This lid closes the top of a vacuum valve and carries its air drive, entirely on the air side. From its underside, the datum, it seats on a 356 mm flange with twelve M10 bolts on 326 mm. It must centre a plate below by that plate's 160 mm recess, where 3.4 mm of depth is free. Eight M8 screws on 186 mm pass through from the drive, whose face is 20 mm up, into the plate. A stem guide with a 60.06 mm seat must be held firmly on the axis. The drive lifts the lid with up to 13 kN. A bellows beneath breathes 3.3 litres per stroke of about 2 s, through the annulus between 56 and 145 mm diameter. Low weight matters; volume is 120 yearly.

No vacuum touches the lid, so 6061-T6 is allowed. It weighs about 5.3 kg, against 15 kg in steel. It is turned from plate and anodised.

A 159.9 mm spigot, 3 mm deep, centres the plate. The 60 mm bore gives the guide 0.06 mm of interference for a shrink fit. Both are cut in one chucking, so stem and plate share an axis.

For breathing, a slot 16 mm wide and 4 mm deep runs from inside the annulus to the rim. At 1.65 l/s through 64 mm² the air moves at about 26 m/s, a small pressure drop. The slot runs midway between two M10 holes.

The lid is 20 mm thick. Treated as a cantilever from screw circle to bolt circle, and with only 16 mm left over the slot, it sees about 37 MPa.

CAD program (build123d, mm):

```python
"""Bonnet."""

from build123d import *

EDGE = 0.5
RIM_EDGE = 1  # chamfer on the upper rim and the upper edge of the bore
SPIGOT_PLAY = 0.1
VENT_AT = 105
TOP_D = 356
PLATE_RECESS_D = 160  # in the plate below, takes the bonnet's spigot
BONNET_T, BONNET_BOLTS, BONNET_PCD = 20, 12, 326
BONNET_SPIGOT_H = 3  # centres the bellows plate
VENT_W, VENT_DEPTH, VENT_R = 16, 4, 60  # the bellows breathes through this slot
GUIDE_SEAT_D = 60
BASE_SCREWS, BASE_PCD = 8, 186  # from the air drive through the bonnet into the bellows plate
M8_CLEAR = 9
M10_CLEAR = 11
CUT = Mode.SUBTRACT


def turned(section, mode=Mode.ADD):
    """Revolves a half section of (diameter, z) about the Z axis."""
    with BuildSketch(Plane.XZ) as half:
        Polygon(*[(d / 2, z) for d, z in section], align=None)
    revolve(half.sketch, Axis.Z, mode=mode)


def ring(outside, bore, z, height, mode=Mode.ADD):
    """A ring, or with no bore a disc, from z upward."""
    turned([(bore, z), (outside, z), (outside, z + height), (bore, z + height)], mode)


def rims(piece, *places):
    """The circular edges at the given (diameter, z)."""
    return [edge for edge in piece.edges().filter_by(GeomType.CIRCLE) for d, z in places
            if abs(edge.radius - d / 2) < 0.01 and (edge.arc_center - Vector(0, 0, z)).length < 0.01]


spigot = PLATE_RECESS_D - SPIGOT_PLAY
with BuildPart() as bonnet:
    ring(TOP_D, GUIDE_SEAT_D, 0, BONNET_T)
    ring(spigot, GUIDE_SEAT_D, -BONNET_SPIGOT_H, BONNET_SPIGOT_H)
    chamfer(rims(bonnet, (TOP_D, BONNET_T), (GUIDE_SEAT_D, BONNET_T)), RIM_EDGE)
    chamfer(rims(bonnet, (TOP_D, 0), (spigot, -BONNET_SPIGOT_H)), EDGE)
    with PolarLocations(BONNET_PCD / 2, BONNET_BOLTS):
        Hole(M10_CLEAR / 2)
    with PolarLocations(BASE_PCD / 2, BASE_SCREWS):
        Hole(M8_CLEAR / 2)
    with BuildSketch(Rot(0, 0, VENT_AT)):
        SlotCenterPoint((TOP_D / 2, 0), (VENT_R, 0), VENT_W)
    extrude(amount=VENT_DEPTH, both=True, mode=CUT)

result = bonnet.part
```
